Needed: the rear half of the cover round a boxing robot's left upper arm, 50 a year, without moulds.

The front half is already screwed to the arm when this one goes on, from behind, with the arm fully assembled. Measured from the shoulder's roll axis, which runs fore and aft:

- Joint plane 26 mm in front of the arm's middle.
- Two 2.9 x 13 tapping screws come from the front half, 27 mm to each side and 54 mm down, through 3 mm of it.
- The shoulder's arm is 55 mm wide and lies between 15 and 29 mm in front of the middle. It swings from 10° inward to 130° outward and must never touch.
- Inside, a bearing journal ends 42.5 mm behind the middle, and a 4 mm cable, which comes in along the edge of the shoulder's arm, hangs in a loose loop on the side toward the body.
- Outside, a shoulder cup lies round the cover's top and swings with the shoulder's arm. Its hollow is 46.5 mm from the axis.
- The cover ends about 150 mm down.

It has to pass over a shoulder that is already there, and that shapes the slot. The swing slot runs from the joint plane to 13.5 mm in front of the middle, open at the joint. The cover can then slide on from behind, and the shoulder's arm keeps 1.5 mm of clearance. Round the axis the slot spans 223°, since the shoulder's arm is wide as well as swinging, and brings the cable in along its edge.

The shell reaches 60 mm behind the middle with a 2 mm wall, so about 15 mm stays free behind the journal. The cable's loop has its room beside the arm frame, toward the body. The round top is 44 mm from the axis, 2.5 mm inside the shoulder cup.

Only the two tapping screws hold it. They bite in 2.3 mm holes, 14 mm deep, in posts that grow out of the side walls, longer than the 10 mm of screw that arrives. The post toward the body crosses the cable's loop as the cover goes on. Draw the cable toward the middle, into the 8 mm between post and arm frame, until the post has passed; otherwise the joint pinches it, in line with the screw. A 5 mm hole goes through the outer side. Nylon powder printing makes the closed top and the posts in one piece; it is then painted black.

The model, in CadQuery:

```python
"""Left sleeve back."""

import math
import cadquery as cq

RANGES = {"shoulder roll": (-10, 130)}
WALL = 2  # of the printed covers
ARM_PLATE_T = 6
BARREL_END = -15
SHOULDER_ROLL_FACE = -23
SLEEVE_ROWS = [(-151, 34, 38, 2.4), (-138, 37, 42, 2.7), (-100, 38, 43, 2.7), (-66, 39, 44, 2.7), (-42, 40, 49, 2.7), (-20, 43, 57, 2.8), (-6, 44, 60, 2.8), (44, 44, 60, 2.8)]
SLEEVE_SEAM, SLEEVE_TIES = -26, [(-27, -54), (27, -54)]
SLEEVE_HOLE, SLEEVE_SIDE_HOLE = 5, -111  # in the outer side


def polar(r, angle):
    return r * math.cos(math.radians(angle)), r * math.sin(math.radians(angle))


def loft_section(z, x, y, n):
    """The outline across Z at z: x and y are its half widths. n: 2 an ellipse, 3 full, 6 nearly square."""
    edges = []
    for high in (y, -y):
        turns = [k * math.pi / 400 for k in range(401)]
        rise = [abs(math.sin(t)) ** (2 / n) if 0 < k < 400 else 0 for k, t in enumerate(turns)]
        fine = [cq.Vector(x * math.copysign(abs(math.cos(t)) ** (2 / n), math.cos(t)), high * r, z) for t, r in zip(turns, rise)]
        run = [0]
        for a, b in zip(fine, fine[1:]):
            run.append(run[-1] + (b - a).Length)
        points = [fine[0]]
        for k in range(1, 12):
            s = run[-1] * k / 12
            i = sum(r <= s for r in run) - 1
            points.append(fine[i] + (fine[i + 1] - fine[i]) * ((s - run[i]) / (run[i + 1] - run[i])))
        points.append(fine[-1])
        ways = [cq.Vector(0, way * high, 0).normalized() * (run[-1] / 12) for way in (1, -1)]
        edges.append(cq.Edge.makeSpline(points, tangents=ways, parameters=list(range(13)), scale=False))
    return cq.Wire.assembleEdges(edges)


def closing_rows(row, depth):
    """Rows that close the top over depth, as a cushion which stays fuller along Y."""
    z, x, y, n = row
    return [(z - depth * (1 - math.sqrt(1 - f * f)), x * f, y * f ** 0.55, n)
            for f in (1, 0.99, 0.97, 0.93, 0.87, 0.8, 0.7, 0.6, 0.5, 0.4, 0.3, 0.2, 0.12, 0.06)]


def evened(rows):
    """Rows at even steps, on curves that pass through the given ones and never overshoot them."""
    steps = [math.hypot(b[0] - a[0], max(abs(v - u) for u, v in zip(a[1:3], b[1:3]))) for a, b in zip(rows, rows[1:])]
    rates = [[(v - u) / h for u, v in zip(a, b)] for a, b, h in zip(rows, rows[1:], steps)]
    slopes = [rates[0], *([2 * p * q / (p + q) if p * q > 0 else 0 for p, q in zip(a, b)] for a, b in zip(rates, rates[1:])), rates[-1]]
    out, count = [], min(max(round(sum(steps) / 13), 12), 30)
    for i in range(count):
        s, k = i * sum(steps) / (count - 1), 0
        while k < len(steps) - 1 and s > steps[k]:
            s, k = s - steps[k], k + 1
        t, h = s / steps[k], steps[k]
        out.append([(1 + 2 * t) * (1 - t) ** 2 * a + t * (1 - t) ** 2 * h * p + t * t * (3 - 2 * t) * b + t * t * (t - 1) * h * q
                    for a, b, p, q in zip(rows[k], rows[k + 1], slopes[k], slopes[k + 1])])
    return out


def sleeve_body(wall=0.0):
    """A smooth solid through the sleeve's rows, closed at the top. With wall: the room inside it."""
    rows, depth = SLEEVE_ROWS, SLEEVE_ROWS[-1][1] - wall
    if wall:
        near = [(rows[max(k - 1, 0)], rows[min(k + 1, len(rows) - 1)]) for k in range(len(rows))]
        rows = [(r[0], *(r[i] - wall * math.hypot(1, (b[i] - a[i]) / (b[0] - a[0])) for i in (1, 2)), r[3]) for r, (a, b) in zip(rows, near)]
        rows[0] = (rows[0][0] - 1, *rows[0][1:])
    top = (rows[-1][0] - wall, *rows[-1][1:])
    rows = [*rows[:-1], *closing_rows(top, depth)]
    return cq.Workplane(obj=cq.Solid.makeLoft([loft_section(*r) for r in evened(rows)]))


# the bosses of the ties, which run out into the wall
bosses = (
    cq.Workplane("XZ", origin=(0, SLEEVE_SEAM + 14, 0))
    .pushPoints([(1.5 * x, z) for x, z in SLEEVE_TIES])
    .slot2D(27 + 10, 10)
    .extrude(SLEEVE_SEAM + 14 + 80)
)
cover = sleeve_body().cut(sleeve_body(WALL).cut(bosses))

# the slot in which the shoulder bracket swings
low, high = RANGES["shoulder roll"]
slot_start, slot_end = SHOULDER_ROLL_FACE - ARM_PLATE_T - 1.5, BARREL_END + 1.5
slot = (
    cq.Workplane("XZ", origin=(0, slot_end, 0))
    .polyline([(0, 0), *(polar(90, 180 - a) for a in (high + 46, 100, 30, low - 37))])
    .close()
    .extrude(slot_end - slot_start)
)
cover = cover.cut(slot)

side_hole = cq.Workplane("YZ", origin=(45, 0, SLEEVE_SIDE_HOLE)).circle(SLEEVE_HOLE / 2).extrude(-15)
cover = cover.cut(side_hole)

# parted at the seam
seam = cq.Workplane("XZ", origin=(0, SLEEVE_SEAM, 0))
cover = cover.cut(seam.rect(400, 400).extrude(100))
cover = cover.cut(seam.pushPoints(SLEEVE_TIES).circle(2.3 / 2).extrude(-14))

result = cover
```
